- The stationary half of a cone mill for roasted coffee, cranked by hand. Beans arrive from the front; grounds leave at the rear rim.
- Datum: the rear rim's face, z forward, on the shaft axis.
- Housing: 47 mm bore, open behind, where the burr goes in; shoulder at z 14 with a 34 mm opening for the beans.
- An M4 set screw comes from below at z 9, its tip 21.5 mm from the axis. It must stop the burr from turning and from sliding out.
- Running burr: turns clockwise seen from the front; cone of 30° a side, 40 mm across at its rim, with 30 fine teeth 1 mm deep and five flutes. At the finest setting the cones touch with rims level; the gap opens to 1.4 mm.
- Worst torque: 11.6 N m, with a bean jammed.
- It must come out again for cleaning, and stay sharp.
- 3,000 a year.

Staying sharp calls for hard steel that doesn't rust: stainless 420, investment-cast, hardened, then ground on the fits and lands. All teeth run so that the wax die draws along the axis.

Beans enter a mouth 35 mm wide, larger than the 34 mm opening, so no ledge faces them. It narrows to a 33 mm throat with 12 grooves, 1.8 mm deep, whose ribs crack the beans. Then 36 fine teeth, 1 mm deep, cut the pieces. Their edges are skewed to cross those of the other burr like scissors. They run out 0.5 mm before the rim, where a plain land sizes the grounds.

The outside is 46.96 mm, a slip fit, with a lead-in at the front. A keyway 4.4 mm wide and 2 deep is open at the rear and closes just past the set screw, so the screw blocks both turning and sliding out. 11.6 N m puts 513 N on it. The screw's chamfered point and the keyway's 0.6 mm root radius leave about 1.1 mm of the depth to bear: 117 MPa on 4 × 1.1 mm, under 60% of the 205 MPa at which soft stainless 304 yields.

The model, in CadQuery:

```python
"""Fixed burr. Coarse ribs behind a flared mouth crack the beans for the fine teeth. It slides into its seat; the keyway opens
to the rear, and its closed end ahead of the set screw keeps the ring on its shoulder. With stock: as cast."""

from math import asin, cos, degrees, radians, sin, tan
import cadquery as cq

DRUM_R = 27.5
SEAT_D = 47
SET_SCREW_L = 6
SET_SCREW_Z = 36
BURR_Z, BURR_R, CONE_ANGLE = 27, 20, 30
RING_L, FINE_L, FLARE_Z, RING_MOUTH_R, KEYWAY_W = 14, 6, 11.5, 17.5, 4.4
TOOTH_SKEW = 4  # the cutting faces pass the axis by this much, so that the two sets cross
RING_TEETH, RING_RIBS, RIB_DEPTH = 36, 12, 1.8
TOOTH_DEPTH, ROOT_R = 1, 0.6
RING_LAND = 0.5
PLAY = 0.04


def polar(radius, angle):
    return cq.Vector(radius * cos(radians(angle)), radius * sin(radians(angle)), 0)


def level(y):
    """A level plane at height y; its own y runs forward, and it faces down."""
    return cq.Workplane("XZ", origin=(0, y, 0))


def cone_r(z):
    return BURR_R - z * tan(radians(CONE_ANGLE))


def gullets(count, width, levels):
    """The gaps between saw teeth. width: share of the pitch; levels: (z, radius of the lands, depth)."""
    def on_face(r, turn=0):
        return polar(r, degrees(asin(TOOTH_SKEW / r)) + turn)

    sections = []
    for z, r, depth in levels:
        root, clear, heel = on_face(r + depth), on_face(r - 2), on_face(r, width * 360 / count)
        beyond = heel + (heel - root) * 0.2
        outline = [root, beyond, beyond - beyond.normalized() * 2, clear]
        sections.append(cq.Wire.makePolygon([p + cq.Vector(0, 0, z) for p in outline], close=True))
    gap = cq.Solid.makeLoft(sections, True)
    return cq.Workplane("XY").newObject(
        [gap.rotate(cq.Vector(0, 0, 0), cq.Vector(0, 0, 1), k * 360 / count) for k in range(count)]
    )


def run_out(z, land, full):
    """How far the fine gullets are lifted out of the cone at z: by nothing at full, by their whole depth at the land."""
    return TOOTH_DEPTH * (full - z) / (full - land)


stock = 0

outside, throat, lead_in = (SEAT_D - PLAY) / 2, cone_r(FINE_L), 1
teeth = [(z, cone_r(z) - max(run_out(z, RING_LAND, FINE_L), 0), TOOTH_DEPTH) for z in (-0.5, FINE_L, FINE_L + 4)]
ribs = [(z, throat, RIB_DEPTH) for z in (1, RING_L + 0.5)]

keyway = (
    level(SET_SCREW_L - DRUM_R)
    .slot2D(2 * (SET_SCREW_Z - BURR_Z) + KEYWAY_W, KEYWAY_W, 90)
    .extrude(SET_SCREW_L)
    .faces(">Y").edges().fillet(ROOT_R)
)

ring = (
    cq.Workplane("XZ")
    .polyline([
        (BURR_R - stock, 0), (outside + stock, 0), (outside + stock, RING_L - lead_in - stock),
        (outside - lead_in - stock, RING_L + stock), (RING_MOUTH_R - stock, RING_L + stock),
        (throat - stock, FLARE_Z), (throat - stock, FINE_L),
    ])
    .close()
    .revolve(360, (0, 0, 0), (0, 1, 0))
    .cut(gullets(RING_TEETH, 0.75, teeth))
    .cut(gullets(RING_RIBS, 0.65, ribs))
    .cut(keyway)
)

result = ring
```
